- Bottom ring of a reticle pod's lift-off hood; carries the latches. Datum: middle of its underside.
- Door: 204 × 206 × 16, corners R10, flush below. Seal groove: 2.5 wide, 2 deep, 0.5 inside the door's edge.
- Passes a cassette: x ±92, y −49 to 92. Its masks stand out in front to y −66.4, within x ±76. The retainer, 52 wide, hangs between them and y −84, down to z 6.5 until the door lifts it.
- Posts: 13 square at (±91.5, ±91.5), foot at z 20.5, M3 from below; 2 mm panes between, in grooves of the posts, their inner faces 94 from the middle.
- Retainer stand: 52 wide, y −93.5 to −84, z 20.5, M3 at (±22, −89).
- Rods: Ø5 along x at y ±103, z 25. Keys at x ±62.5: eye 8 wide, R4.25; foot 16 wide, swinging up to 16 outward of the rod; each has a Ø4 spring.
- Guards: 46 × 15.1 × 2, flush, two M2.5 each.
- Outside: 217 × 244 between guides.
- The keys carry 35 N in all. Washed in water; must drain static. 100 a year.

So many seats must agree that I mill them all in one ring of dissipative polycarbonate; a mould wouldn't pay at a hundred a year.

The ring is 216 × 243 mm, half a millimetre clear of each guide, and 22 mm high. The door's recess has 0.5 mm of play all round and takes 16 mm of that height. Above it, 4.5 mm remains under the posts, which stand in a recess 1.5 mm deep. The panes are bonded to its floor too, but the posts' grooves locate them, 2.1 mm inside its edge.

Each key gets a bay 26 mm wide. It leaves 2.5 mm of outer wall at full swing, and the inner wall of its well stops the key at rest. Each rod lies in two lugs 5 mm thick, and a key hangs on it only 4.2 mm outside each.

The opening leaves two shoulders at y = −51, which run 2 mm in front of the cassette. Beside the cassette it has 45° lead-ins, 2.5 mm high, since the hood is lowered by hand.

CAD program (FreeCAD, mm):

```python
"""Shell frame."""

import math

import FreeCAD as App
import Part
from FreeCAD import Vector

LATCH_X = 62.5
DOOR_W, DOOR_D, DOOR_T, DOOR_R = 204, 206, 16, 10  # with its bottom plate
CASSETTE_W, CASSETTE_FRONT, CASSETTE_REAR = 184, -49, 78
FRAME_W, FRAME_D, FRAME_H, FRAME_R = 216, 243, 22, 3
DOOR_PLAY = 0.5
SHELL_W = 196
SHELL_INSIDE = 188
FUNNEL, FUNNEL_AT = 2.5, SHELL_INSIDE / 2 - 0.5  # lead-ins steer the frame over the cassette's sides and back
SHOULDER_Y = CASSETTE_FRONT - 2
FUNNEL_BACK, FUNNEL_SHOULDER = 104, 82
FUNNEL_FRONT = SHOULDER_Y + SHELL_INSIDE / 2 - FUNNEL_AT
FUNNELS = [((-FUNNEL_BACK / 2, FUNNEL_AT), (FUNNEL_BACK / 2, FUNNEL_AT)),
           *[((s * FUNNEL_AT, CASSETTE_REAR), (s * FUNNEL_AT, CASSETTE_FRONT)) for s in (1, -1)],
           *[((s * CASSETTE_W / 2, FUNNEL_FRONT), (s * FUNNEL_SHOULDER, FUNNEL_FRONT)) for s in (1, -1)]]
SILL = 1.5  # posts and panes stand in a recess
POST, POST_R = 13, 3
SILL_RECESS_W, SILL_RECESS_R = SHELL_W + 0.2, POST_R + 0.1
POST_AT = (SHELL_W - POST) / 2
POST_Z = FRAME_H - SILL
POSTS = [(sx * POST_AT, sy * POST_AT) for sx, sy in ((1, 1), (-1, 1), (-1, -1), (1, -1))]
GASKET_AT, GASKET_W, GASKET_DEEP = 0.5, 2.5, 2  # the gasket's groove, in from the door's edge
GASKET_SEAT = DOOR_T + GASKET_DEEP
HANGER_SCREWS = [(-11, -89), (11, -89)]
ROD_D, ROD_Y, ROD_Z = 5, 103, 25
KEY_W, KEY_EYE_D, KEY_PLAY = 8, 8.5, 0.2
KEY_EYE_R, EYE_SLOT_W = KEY_EYE_D / 2, KEY_W + 2 * KEY_PLAY
ROD_L = 2 * LATCH_X + EYE_SLOT_W
LUG_W, LUG_R, LUG_PLAY = 5, 4, 0.1  # the rod lies in a lug of the frame beside each key
LUG_X, LUG_TOP = LATCH_X - (EYE_SLOT_W + LUG_W) / 2, ROD_Z + KEY_EYE_R
KEY_BACK = 1
KEY_BAY_W, KEY_BAY_IN, KEY_BAY_OUT, KEY_BAY_H = 26, -5, 16, 14
KEY_WELL_OUT, KEY_WELL_H = 12, 20
KEY_BAYS = [(KEY_BAY_IN, KEY_BAY_OUT, KEY_BAY_H), (KEY_BAY_IN, KEY_WELL_OUT, DOOR_T), (KEY_BACK, KEY_WELL_OUT, KEY_WELL_H)]  # inner wall, outer wall, height
GUARD_L, GUARD_T, GUARD_PLAY, GUARD_PITCH = 46, 2, 0.2, 35  # a plate under each key lets in the latch pin, but no finger
GUARD_Y = (KEY_BAY_OUT + DOOR_PLAY) / 2
GUARD_SCREWS = [(s * GUARD_PITCH / 2, GUARD_Y) for s in (-1, 1)]
EYE_SLOT_IN, EYE_SLOT_OUT, EYE_SLOT_DEEP = -6, 11.5, 2.8
SPRING_L = 10.5
SPRING_TILT = 20
SPRING_SEAT, SPRING_BORE = (4, -10.5), 4.3
RETAINER_W = 52
RETAINER_GAP = 36
RETAINER_Y = -84
STAND_SCREWS = [(s * (RETAINER_W + RETAINER_GAP) / 4, HANGER_SCREWS[0][1]) for s in (-1, 1)]
CLEAR = {2.5: 2.9, 3: 3.4, 4: 4.5, 5: 5.5, 6: 6.6}
SINK = 2.24  # ISO 10642 head, in diameters
EDGE = 0.5
SMALL_R, INSIDE_R = 1.6, 3.5  # inside corners, for cutters of 3 and 6
TAPPED = {2.5: 9, 3: 10, 4: 14, 5: 15}  # depth of a blind hole by its thread

SIDES = [-1, 1]  # front, rear
KEYS = [(x, side) for side in SIDES for x in (-LATCH_X, LATCH_X)]


def upright(shape):
    """The vertical edges of a prism."""
    return [e for e in shape.Edges if e.BoundBox.ZLength > 0.1]


def rounded_block(width, depth, height, corner, x=0, y=0, z=0):
    """A block with rounded upright edges, centred on x and y, that stands on z."""
    block = Part.makeBox(width, depth, height, Vector(x - width / 2, y - depth / 2, z))
    return block.makeFillet(corner, upright(block))


def door_block(inset, height):
    return rounded_block(DOOR_W - 2 * inset, DOOR_D - 2 * inset, height, DOOR_R - inset)


def at_keys(width, inner, outer, corner, height, z=0):
    """A pocket at each of the four keys."""
    return [rounded_block(width, outer - inner, height, corner, x, side * (ROD_Y + (inner + outer) / 2), z)
            for x, side in KEYS]


def slot(start, end, radius, z):
    """The outline of a slot between the centres of its ends."""
    a, b = Vector(*start, z), Vector(*end, z)
    along = (b - a).normalize() * radius
    across = Vector(-along.y, along.x, 0)
    return Part.Wire([
        Part.LineSegment(a + across, b + across).toShape(),
        Part.Arc(b + across, b + along, b - across).toShape(),
        Part.LineSegment(b - across, a - across).toShape(),
        Part.Arc(a - across, a - along, a + across).toShape(),
    ])


frame = rounded_block(FRAME_W, FRAME_D, FRAME_H, FRAME_R)
frame = frame.makeChamfer(EDGE, [e for e in frame.Edges if e.BoundBox.ZLength < 0.1])

# takes the door
frame = frame.cut(door_block(-DOOR_PLAY, DOOR_T))
frame = frame.cut(door_block(GASKET_AT, GASKET_SEAT).cut(door_block(GASKET_AT + GASKET_W, GASKET_SEAT)))

# passes the cassette, and leaves a corner for each post; the front ones run on as shoulders
opening_d = SHELL_W / 2 - POST - SHOULDER_Y
opening = rounded_block(SHELL_INSIDE, opening_d, FRAME_H, SMALL_R, 0, SHOULDER_Y + opening_d / 2)
between_posts = SHELL_W - 2 * POST
opening = opening.fuse(Part.makeBox(between_posts, SHELL_INSIDE, FRAME_H, Vector(-between_posts / 2, -SHELL_INSIDE / 2, 0)))
# a tongue for the retainer's stand
opening = opening.cut(Part.makeBox(RETAINER_W, POST, FRAME_H, Vector(-RETAINER_W / 2, RETAINER_Y - POST, 0)))
opening = opening.removeSplitter()
opening = opening.makeFillet(INSIDE_R, [e for e in upright(opening) if abs(e.CenterOfMass.y) > POST_AT])
frame = frame.cut(opening)

# lead-ins
funnel_r = SHELL_INSIDE / 2 + FUNNEL - FUNNEL_AT
for start, end in FUNNELS:
    outlines = [slot(start, end, funnel_r, DOOR_T), slot(start, end, funnel_r - FUNNEL, DOOR_T + FUNNEL)]
    frame = frame.cut(Part.makeLoft(outlines, True, True))

frame = frame.cut(rounded_block(SILL_RECESS_W, SILL_RECESS_W, SILL, SILL_RECESS_R, z=POST_Z))

# bays for nose and tail, and wells whose inner wall stops the keys
for inner, outer, height in KEY_BAYS:
    frame = frame.cut(at_keys(KEY_BAY_W, inner, outer, INSIDE_R, height))
frame = frame.cut(at_keys(GUARD_L + 2 * GUARD_PLAY, KEY_BAY_IN, KEY_BAY_OUT, INSIDE_R, GUARD_T))
frame = frame.cut([Part.makeCylinder(2.5 / 2, TAPPED[2.5], Vector(x + screw_x, side * (ROD_Y + screw_y), GUARD_T))
                   for x, side in KEYS for screw_x, screw_y in GUARD_SCREWS])  # M2.5
frame = frame.cut(at_keys(EYE_SLOT_W, EYE_SLOT_IN, EYE_SLOT_OUT, SMALL_R, EYE_SLOT_DEEP, FRAME_H - EYE_SLOT_DEEP))

tilt = math.radians(SPRING_TILT)
frame = frame.cut([Part.makeCylinder(SPRING_BORE / 2, SPRING_L,
                                     Vector(x, side * (ROD_Y + SPRING_SEAT[0]), ROD_Z + SPRING_SEAT[1]),
                                     Vector(0, side * math.cos(tilt), math.sin(tilt)))
                   for x, side in KEYS])

# lugs for the rods
lugs = []
for side in SIDES:
    for x in (-LUG_X, LUG_X):
        lug = Part.makeBox(LUG_W, KEY_EYE_D, LUG_TOP - FRAME_H,
                           Vector(x - LUG_W / 2, side * ROD_Y - KEY_EYE_D / 2, FRAME_H))
        lugs.append(lug.makeFillet(LUG_R, [e for e in lug.Edges
                                           if e.CenterOfMass.z > LUG_TOP - 0.1 and e.BoundBox.XLength > 0.1]))
frame = frame.fuse(lugs).removeSplitter()
frame = frame.cut([Part.makeCylinder((ROD_D + LUG_PLAY) / 2, ROD_L, Vector(-ROD_L / 2, side * ROD_Y, ROD_Z), Vector(1, 0, 0))
                   for side in SIDES])

sink_r = 3 * SINK / 2
for x, y in POSTS + STAND_SCREWS:
    at = Vector(x, y, DOOR_T)
    frame = frame.cut([Part.makeCylinder(CLEAR[3] / 2, FRAME_H, at), Part.makeCone(sink_r, 0, sink_r, at)])

result = frame.removeSplitter()
Part.show(result)
```
